Upright shaft that swings one crank finger of a gripper. Heights are from the housing's top face, up positive.

- Finger arm: 15 mm wide, seat at +1.5 mm, two M4 18 mm apart across the axis. It must also fit 11 mm further out, held by its rear screw.
- Housing opening: 26 mm down to −5.5 mm, then 20 mm down to −7.
- Bearings 12 × 24 × 6 mm, inner rings 15.8 mm outside: upper from −7 to −13, lower from −32 to −38.
- Gear from −13 to −24.5 mm, driven by a 4 × 4 × 10 key at 90° to the arm, then a loose spacer. An M5 screw and washer from below clamp the stack.
- Load: 100 N sideways at +54 mm, with 3.3 N m of torque, through 157°.
- Low mass matters. Dust gaps stay under 1 mm. Quantity 900 a year.

Bending stress is highest at the upper end of the keyway. The lower bearing's 256 N acts 21 mm away, giving 5.4 N m on about 130 mm³, or 42 MPa. Steel isn't needed for that, so I take 7075 and save mass. The shaft is turned, and its visible hub is polished.

Journals and shoulder are turned in one chucking so that the upper bearing sits square. The upper journal is a light press in its bearing. Below it the shaft is 0.02 mm under size, so gear, spacer and lower bearing slide on. The shoulder is 15.5 mm, which touches only the inner ring, with a 0.3 mm fillet at its root. The shaft ends 0.3 mm short of the lower bearing's face, so the washer clamps the stack and not the shaft.

The hub is 32 mm across and hangs 0.5 mm above the housing; a 25 mm neck fills the opening. A slot 15 mm wide and 1.5 deep takes the arm's torque off the M4 screws. A third M4 hole, 2 mm from the axis, serves the outer setting. There the arm's tail uncovers the M4 hole 9 mm behind the axis, which runs right through the neck. Left open, it would be a gap over 3 mm wide, where dust gaps must stay under 1 mm. So in that setting an M4 × 6 set screw, threadlocked flush with the slot's floor, closes it. The thread is 6.5 mm long there, so the screw ends 0.5 mm inside the neck, clear of the bearing. It comes out again when the arm is set back.

The part in OpenSCAD (millimetres):

```openscad
// Spindle. Its z = 0 is the hub's top, 3 mm above the housing's top face.

$fn = 96;
EPS = 0.01;

EDGE = 0.3;  // broken edges and small lead-ins
LEAD_IN = 0.5;  // at bearing seats and spigots
SLIP_PLAY = 0.02;  // comes off a shaft under a keyed hub
JOURNAL_FIT = 0.006;
PITCH = [[2, 0.4], [2.5, 0.45], [3, 0.5], [4, 0.7], [5, 0.8], [8, 1.25]];
BASE_H = 23;
BODY_H = 110;
HEAD_H = 42.5;
COVER_T = 2.5;
COVER_BOSS_H = 10.5;
SEAT_Z = 7;
FINGER_BEARING = [12, 15.8, 24, 6];  // 6901: bore, inner ring, outside, width
GEAR_HUB_L = 11.5;
KEY_ANGLE = 90;
GEAR_KEY = [4, 10, 2.5, 1.8];
SPACER_D = 15.5;
HUB_D = 32;
HUB_T = 2.5;
HUB_GAP = 0.5;
HUB_NECK_D = 25;
HUB_NECK_L = 8;
SLOT_H = 1.5;
SHOULDER_FILLET = 0.3;
END_THREAD = 10.5;  // the end screw's washer clamps the bearing, clear of the shaft
END_GAP = 0.3;
ARM_W = 15;
ARM_SCREW_X = 9;
ARM_SET_OUT = 11;  // for bores from 150 to 170 the arm is set so far out, where the slot and its rear screw alone hold it
HEAD_Z = BASE_H + BODY_H;
COVER_Z = HEAD_Z + HEAD_H;
HUB_Z = COVER_Z + COVER_T + HUB_GAP + HUB_T;
SPINDLE_D = FINGER_BEARING[0];
SEAT_W = FINGER_BEARING[3];
POST_TOP = HEAD_H - COVER_BOSS_H;
LOWER_Z = HEAD_Z + SEAT_Z;
UPPER_Z = HEAD_Z + POST_TOP;
GEAR_Z = UPPER_Z - GEAR_HUB_L;
SPINDLE_SHOULDER = HUB_Z - UPPER_Z - SEAT_W;
SPINDLE_L = HUB_Z - LOWER_Z - END_GAP;
GEAR_KEY_Z = GEAR_Z + GEAR_HUB_L / 2;
CENTRE = [[0, 0]];
ARM_SCREWS = [[-ARM_SCREW_X, 0], [ARM_SCREW_X, 0]];
SPARE_HOLE = [[ARM_SET_OUT - ARM_SCREW_X, 0]];

JOURNAL_R = (SPINDLE_D + JOURNAL_FIT) / 2;
SLIP_R = (SPINDLE_D - SLIP_PLAY) / 2;


// Upright holes from one height to another, open at the start.
module drill(spots, d, start, end) {
    mouth = start - sign(end - start) * EPS;
    for (p = spots)
        translate([p[0], p[1], min(mouth, end)])
            cylinder(d = d, h = abs(end - mouth));
}

// Blind tapped holes; the drill goes two pitches deeper than the thread.
module tap(spots, d, start, end) {
    pitch = lookup(d, PITCH);
    drill(spots, d, start, end);
    drill(spots, d - pitch, start, end + 2 * pitch * sign(end - start));
}

// A closed keyway in a shaft, at an angle from its +x side and with its middle at z.
module keyway(key, shaft_d, z, angle = 0) {
    width = key[0];
    length = key[1];
    depth = key[2];
    rotate(angle)
        translate([shaft_d / 2 - depth, 0, z])
            rotate([90, 0, 90])
                linear_extrude(width)
                    hull()
                        for (side = [-1, 1])
                            translate([0, side * (length - width) / 2])
                                circle(d = width);
}


SPINDLE_SECTION = concat(
    [
        [0, 0],
        [HUB_D / 2 - EDGE, 0],
        [HUB_D / 2, -EDGE],
        [HUB_D / 2, -HUB_T],
        [HUB_NECK_D / 2, -HUB_T],
        [HUB_NECK_D / 2, -HUB_NECK_L],
        [SPACER_D / 2, -HUB_NECK_L],
        [SPACER_D / 2, -SPINDLE_SHOULDER]
    ],
    [
        for (a = [90 : 7.5 : 180])
            [JOURNAL_R + SHOULDER_FILLET * (1 + cos(a)),
             -SPINDLE_SHOULDER - SHOULDER_FILLET * (1 - sin(a))]
    ],
    [
        [JOURNAL_R, -SPINDLE_SHOULDER - SEAT_W],
        [SLIP_R, -SPINDLE_SHOULDER - SEAT_W - 1],
        [SLIP_R, -SPINDLE_L + LEAD_IN],
        [SLIP_R - LEAD_IN, -SPINDLE_L],
        [0, -SPINDLE_L]
    ]
);

module spindle() {
    difference() {
        rotate_extrude() polygon(SPINDLE_SECTION);
        translate([-HUB_D / 2 - 1, -ARM_W / 2, -SLOT_H])
            cube([HUB_D + 2, ARM_W, SLOT_H + EPS]);
        drill(ARM_SCREWS, 4, 0, -SPINDLE_SHOULDER - EPS);  // M4; with the arm set out, an M4 x 6 set screw closes the rear one against dust
        tap(SPARE_HOLE, 4, -SLOT_H, -SPINDLE_SHOULDER);
        tap(CENTRE, 5, -SPINDLE_L, END_THREAD - SPINDLE_L);
        keyway(GEAR_KEY, SPINDLE_D, GEAR_KEY_Z - HUB_Z, KEY_ANGLE);
    }
}

spindle();
```
